A roller passes the piston's pull to each finger of a gripper: it turns on a hardened 3 mm needle pin and runs in a curved slot, 5.1 mm wide, through a hardened steel tongue 5 mm thick, whose inner flank has a radius of 2.95 mm. The tongue lies between two fork faces, 2.65 mm below and 3.1 mm above its mid-plane. The load is 188 N in normal work and 376 N when one finger takes everything, with grease as the only lubricant; the fitter needs the roller to stay in the slot by itself until the pin is through, and builds 2,000 of these joints a year.

Against the slot's inner flank, 188 N gives about 1.0 GPa of contact pressure and 376 N about 1.5 GPa. Bearing steel 100Cr6, turned, hardened and ground inside and out, suits that.

The outside is 5 mm, which leaves 0.1 mm in the slot, so the roller touches one flank at a time and can roll. The bore is 3.03 mm, for free running on the needle.

A plain roller would fall through the slot before it is pinned. A flange, 6 mm across and 0.4 mm thick, hangs on the tongue's upper face and holds it there. The barrel below is 5.2 mm long, a little more than the tongue, so the flange doesn't clamp it. With 5.6 mm in all, the roller keeps 0.15 mm of end play in the 5.75 mm fork. The lower edge has a 0.2 mm chamfer to find the slot.

The grinding wheel can't cut a sharp corner between barrel and flange. The radius that it would leave there, some 0.2 mm, would ride on the slot's edge, because the flange can stand as little as 0.05 mm above the tongue. A groove 0.3 mm wide and 0.1 mm deep, turned into the barrel right under the flange before hardening, gives the wheel its run-out. It leaves 4.7 mm of contact and raises the pressure by less than 3%.

CAD program (build123d, mm):

```python
"""Cam roller."""

from build123d import *

MOUTH = 0.2  # chamfer at both ends of the bore and at the barrel's lower edge
ROLLER_D = 5
ROLLER_L = 5.2
FLANGE_D, FLANGE_T = 6, 0.4  # the roller hangs in its slot by this flange until it is pinned
RELIEF_W, RELIEF_DEPTH = 0.3, 0.1  # run-out for the grinding wheel, right under the flange
NEEDLE_D = 3
RUN = 0.03

with BuildPart() as part:
    Cylinder(ROLLER_D / 2, ROLLER_L)
    chamfer(part.edges().sort_by(Axis.Z)[0], MOUTH)
    with BuildSketch(Plane.XY.offset(ROLLER_L / 2)):
        Circle(FLANGE_D / 2)
    extrude(amount=FLANGE_T)
    with BuildSketch(Plane.XY.offset(ROLLER_L / 2)):
        Circle(FLANGE_D / 2)
        Circle(ROLLER_D / 2 - RELIEF_DEPTH, mode=Mode.SUBTRACT)
    extrude(amount=-RELIEF_W, mode=Mode.SUBTRACT)
    with Locations(Plane.XY.offset(ROLLER_L / 2 + FLANGE_T), Plane.YX.offset(ROLLER_L / 2)):
        CounterSinkHole((NEEDLE_D + RUN) / 2, (NEEDLE_D + RUN) / 2 + MOUTH, ROLLER_L, 90)

result = part.part
```
